A robot vacuum needs 200,000 drive wheels a year, each carrying a separate soft tyre 60 mm across, 15 mm wide and 51.7 mm in its relaxed bore. Measured outward from the tyre's inner edge, the steel axle is 4 mm thick up to 1.5 mm and then a knurled 3.4 mm up to its end at 9 mm, with the last 0.4 mm bevelled, while the gearbox's boss ends at −6.3 mm and the wheel arch's inner wall stands at −3.3 mm, open round the axle for a hub up to 12 mm across. The wheel carries 7 N in use, 15 N if the robot is set down on one side, and 0.21 N m at stall, on floors with hair and sand.

The tyre has to be stretched on by hand, so the rim is 53 mm across: 1.3 mm more than the relaxed bore, a stretch of 2.5%. The rim narrows slightly outward, which lets the tyre slide on from outside and the moulding leave its tool. A flange 1.6 mm high stops the tyre at the inner edge.

ABS is stiff enough for a wheel that carries 15 N, and it moulds cheaply. A thin web joins rim and hub and carries the drive torque. Six ribs, 1.2 mm thick, brace the overhanging rim.

The hub grips the axle's knurled end in a 3.36 mm bore, over 6.75 mm between the bore's lead-in and the axle's bevel. Inward, it widens to 4.45 mm and covers the bare axle up to 0.5 mm from the gearbox. Hair finds little room to wind there, and the hub doesn't rub. Whether the press fit holds the stall torque is still to be tested.

CAD program (build123d, mm):

```python
"""Wheel. Its inner face looks down; the tyre begins at z = 0."""

import math
from build123d import *

DRAFT = 1
MODULE_X = 88
TYRE_X = 107.3
TYRE_W = 15
RIM_R = 26.5
AXLE_D = 4
AXLE_END = 28.3
AXLE_GRIP = 7.5
AXLE_TIP_D = 3.4
BUSH_END = 13


def disc(d, x=0, y=0):
    with BuildSketch() as sketch:
        with Locations((x, y)):
            Circle(d / 2)
    return sketch.sketch


def rect(w, h, x=0, y=0, r=0, turn=0):
    with BuildSketch() as sketch:
        with Locations((x, y)):
            RectangleRounded(w, h, r, rotation=turn) if r else Rectangle(w, h, rotation=turn)
    return sketch.sketch


def span(x0, x1, y0, y1, r=0):
    return rect(abs(x1 - x0), abs(y1 - y0), (x0 + x1) / 2, (y0 + y1) / 2, r)


def outline(*corners):
    """A closed outline through corners (x, y), or (x, y, radius) where they are rounded."""
    with BuildSketch() as sketch:
        with BuildLine():
            Polyline([c[:2] for c in corners], close=True)
        make_face()
        for x, y, r in (c for c in corners if len(c) == 3):
            fillet(sketch.vertices().sort_by_distance((x, y, 0))[0], r)
    return sketch.sketch


def lean(height, draft=DRAFT):
    return height * math.tan(math.radians(draft))


def drafted(sketches, z0, z1, draft=DRAFT, mode=Mode.ADD):
    """Extrudes one sketch or a list from z0 to z1, up or down, narrowing by the draft."""
    faces = [face for sketch in (sketches if isinstance(sketches, list) else [sketches]) for face in sketch.faces()]
    solids = [extrude(face if face.normal_at().Z > 0 else -face, abs(z1 - z0), taper=draft, mode=Mode.PRIVATE).solid() for face in faces]
    add([(s if (s.center().Z > 0) == (z1 > z0) else s.mirror(Plane.XY)).moved(Pos(0, 0, z0)) for s in solids], mode=mode)


def cored(sketches, z0, z1, draft=DRAFT):
    """A pocket or hole that opens at z0."""
    drafted(sketches, z0, z1, draft, Mode.SUBTRACT)


def turned(profile, places=((0, 0),), mode=Mode.ADD):
    """Revolves corners (r, z) about an upright axis at each place."""
    with BuildPart() as feature:
        revolve(Plane.XZ * outline(*profile), Axis.Z)
    add([feature.part.moved(Pos(x, y, 0)) for x, y in places], mode=mode)


def pilots(places, d, top, bottom, draft=0):
    """Cored holes with a lead-in; a drafted one has its size 4 mm in."""
    way, r = math.copysign(0.35, top - bottom), d / 2 + lean(4, draft)
    turned([(0, top), (r + 0.35, top), (r, top - way), (r - lean(abs(top - bottom), draft), bottom), (0, bottom)], places, Mode.SUBTRACT)


WHEEL_BOSS, WHEEL_SEAT = MODULE_X + BUSH_END + 0.5 - TYRE_X, MODULE_X + AXLE_END - TYRE_X

with BuildPart() as wheel:
    turned([(0, WHEEL_BOSS), (4.2, WHEEL_BOSS), (4.4, -2.2), (RIM_R + 1.6, -1.1), (RIM_R + 1.6, 0), (RIM_R, 0), (RIM_R - lean(TYRE_W, 0.8), TYRE_W), (RIM_R - 1.4, TYRE_W), (RIM_R - 1.6, 0.4), (4.5, -0.6), (4.3, WHEEL_SEAT), (0, WHEEL_SEAT)])
    drafted([Rot(Z=60 * k) * span(3.5, RIM_R - 0.8, -0.6, 0.6) for k in range(6)], -0.9, WHEEL_SEAT - 1, 0.75)
    pilots([(0, 0)], AXLE_TIP_D - 0.04, WHEEL_SEAT - AXLE_GRIP, WHEEL_SEAT)
    cored(disc(AXLE_D + 0.45), WHEEL_BOSS, WHEEL_SEAT - AXLE_GRIP)

result = wheel.part
```
